A door is needed for a steel control cabinet, 120 a year, in a dusty shop where it is opened with a quarter-turn lock.
- Cabinet front: 400 x 500, with a flat rim 20 wide all round. The door covers it, edges flush, and its own edge stays 3 mm clear of the rim.
- A foam strip 30 thick and 10 wide, stuck inside the door, must be squeezed by a quarter against the rim.
- Controls with 22 mm barrels, from the door's centre seen from the front: five in a row at height 150, 60 apart and centred; the main switch at (0, 40); the lock at (158, 0).
- Two hinges on the left edge at heights ±160. Each has two 4 mm rivets in the door's edge, 40 apart and 12 from the middle of the 3 mm gap. The leaf covers 17.5 of that edge.

The seal sets the depth. Squeezed by a quarter, the 30 mm strip is 22.5 mm thick. Add the 1.5 mm sheet, take off the 3 mm gap, and the edge has to be 21 mm deep. That also holds the 17.5 mm hinge leaf, with its rivets 10.5 mm from the free edge.

So the door is a shallow pan, laser-cut from 1.5 mm DC01 and folded up on four sides. The flanges stiffen a face that is pressed and pulled at its controls, and they hide the foam. Each flange stops 3 mm short of the corners, so that neighbours fold without clashing.

All seven control holes are 22.5 mm, so one size serves switch, buttons and lock. Holes and blank are cut in one pass, which keeps the row of buttons straight without a drilling jig. The hinge rivets' holes are 4.1 mm.

The part in CadQuery (millimetres):

```python
"""Cabinet door, drawn from inside: +x is the left, hinged side as seen from the front. Its face lies on z = 0 and its four flanges stand up."""

import cadquery as cq

SIDES = (-1, 1)


def corners(x, y):
    return [(sx * x, sy * y) for sx in SIDES for sy in SIDES]


CABINET_W = 400
CABINET_H = 500
CABINET_D = 225
SHEET = 1.5
SHEET_R = 1.5
DOOR_D = 21
DOOR_GAP = 3
DOOR_BUTTONS, DOOR_SWITCH, DOOR_LOCK, BUTTON_HOLE = [(60 * k, 150) for k in range(-2, 3)], (0, 40), (158, 0), 22.5  # stop, reset, start, off and brakes
HINGE_Y, HINGE_RIVETS = (-160, 160), corners(12, 20)
RIVET_HOLE = 4.1

BEND_ZONE = SHEET + SHEET_R
SEAM = CABINET_D + DOOR_GAP / 2
DOOR_RIVETS = [(y + dy, SEAM + dz) for y in HINGE_Y for dz, dy in HINGE_RIVETS if dz > 0]
DOOR_FACE = CABINET_D + DOOR_GAP + DOOR_D
DOOR_HOLES = (BUTTON_HOLE, [*DOOR_BUTTONS, DOOR_SWITCH, DOOR_LOCK])


def bent_section(plane, across):
    """The section of the bent sheet: the door's face and two flanges."""
    edge = across / 2
    return (
        cq.Workplane(plane)
        .moveTo(-edge, DOOR_D)
        .lineTo(-edge, BEND_ZONE)
        .tangentArcPoint((BEND_ZONE, -BEND_ZONE))
        .lineTo(edge - BEND_ZONE, 0)
        .tangentArcPoint((BEND_ZONE, BEND_ZONE))
        .lineTo(edge, DOOR_D)
        .lineTo(edge - SHEET, DOOR_D)
        .lineTo(edge - SHEET, BEND_ZONE)
        .tangentArcPoint((-SHEET_R, -SHEET_R))
        .lineTo(-edge + BEND_ZONE, SHEET)
        .tangentArcPoint((-SHEET_R, SHEET_R))
        .lineTo(-edge + SHEET, DOOR_D)
        .close()
    )


piece = bent_section("XZ", CABINET_W).extrude(CABINET_H / 2 - BEND_ZONE, both=True)
piece = piece.union(bent_section("YZ", CABINET_H).extrude(CABINET_W / 2 - BEND_ZONE, both=True))

door_holes = (
    cq.Workplane("XY", origin=(0, 0, -SHEET))
    .pushPoints([(-x, y) for x, y in DOOR_HOLES[1]])
    .circle(DOOR_HOLES[0] / 2)
    .extrude(3 * SHEET)
)
rivet_holes = (
    cq.Workplane("YZ", origin=(CABINET_W / 2, 0, 0))
    .pushPoints([(y, DOOR_FACE - z) for y, z in DOOR_RIVETS])
    .circle(RIVET_HOLE / 2)
    .extrude(-SHEET)
)

result = piece.cut(door_holes).cut(rivet_holes)
```
